- Turns air pressure into thrust on a toothed sleeve that is pinned to a 10 mm rod.
- Datum: the sleeve's end face; plus is outward, toward the air.
- Cylinder: 20 mm bore. The rod is guided elsewhere.
- Must carry a seal 20 x 14 x 2.24 mm and, at the inner end, a ring magnet 16 x 12 x 1.5 mm that is read through the cylinder wall.
- On the rod: a sealing O-ring at +2.7, and a round-wire clip, 0.8 mm thick, at +6.1. The clip is fitted last.
- The outer face meets a bumper at +6.7.
- A pinion, 20 mm over its teeth, has its axis 17 mm from the rod's, at -5.8, or -5.2 after a hard stop.
- Thrust: 141 N at 0.6 MPa, 40 cycles a minute.
- 2,000 a year.

A magnetic metal would short-circuit the ring magnet, so I use brass, which also turns quickly. Bore, outside and seal groove are cut in one chucking and stay concentric.

The outside is 19.7 mm. The rod is guided elsewhere, so the piston never needs to touch the 20 mm bore. The seal groove is 2.5 mm wide, with its floor at 14 mm. An 11.8 mm hub, 1.6 mm long, carries the magnet and pushes on the sleeve. It has 0.1 mm of end room there, so the sleeve's pin holes can always line up.

A 45 degree countersink in the outer face bears on the wire clip. It leaves room for the wire to spring past its groove with the piston already in place.

The edge of the inner face has a 0.9 mm chamfer. With a sharp edge, a hard stop would bring the piston into the pinion's teeth; the chamfer keeps it about 0.5 mm clear.

CAD program (CadQuery, mm):

```python
"""Piston. The end face of the rack, the toothed sleeve, lies at z = 5.8, and +z points toward the air.

Air and bumper press the piston against the rack. The countersink bears on the wire clip, which only takes it along when the air is off."""

import math
import cadquery as cq

ROD_D = 10
EDGE = 0.3
PISTON_X, PISTON_L, PISTON_D = 7.5, 5, 19.7  # inner face, length, outside; the rod's bushes keep it off the bore
PISTON_RELIEF = 0.9  # chamfer round the inner face: it clears the pinion's teeth even after a hard stop
HUB_D, HUB_L = 11.8, 1.6
HUB_X = PISTON_X - HUB_L
SEAL_LAND, SEAL_GROOVE_W, SEAL_GROOVE_D = 1.2, 2.5, 14
CLIP_X = 11.9
CLIP_WIRE = 0.8
CLIP_ROOM = 0.3  # between clip and countersink, so that the clip passes the edge of its groove with the piston in place
CLIP_CONE_X = CLIP_X - CLIP_WIRE / math.sqrt(2) - CLIP_ROOM  # where the piston's countersink begins

face, groove = PISTON_X + PISTON_L, PISTON_X + SEAL_LAND
piston = (
    cq.Workplane("XZ")
    .polyline([
        (ROD_D / 2 + EDGE, HUB_X),
        (HUB_D / 2, HUB_X),
        (HUB_D / 2, PISTON_X),
        (PISTON_D / 2 - PISTON_RELIEF, PISTON_X),
        (PISTON_D / 2, PISTON_X + PISTON_RELIEF),
        (PISTON_D / 2, groove),
        (SEAL_GROOVE_D / 2, groove),
        (SEAL_GROOVE_D / 2, groove + SEAL_GROOVE_W),
        (PISTON_D / 2, groove + SEAL_GROOVE_W),
        (PISTON_D / 2, face - EDGE),
        (PISTON_D / 2 - EDGE, face),
        (ROD_D / 2 + face - CLIP_CONE_X, face),
        (ROD_D / 2, CLIP_CONE_X),
        (ROD_D / 2, HUB_X + EDGE),
    ])
    .close()
    .revolve(360, (0, 0, 0), (0, 1, 0))
)

result = piston
```
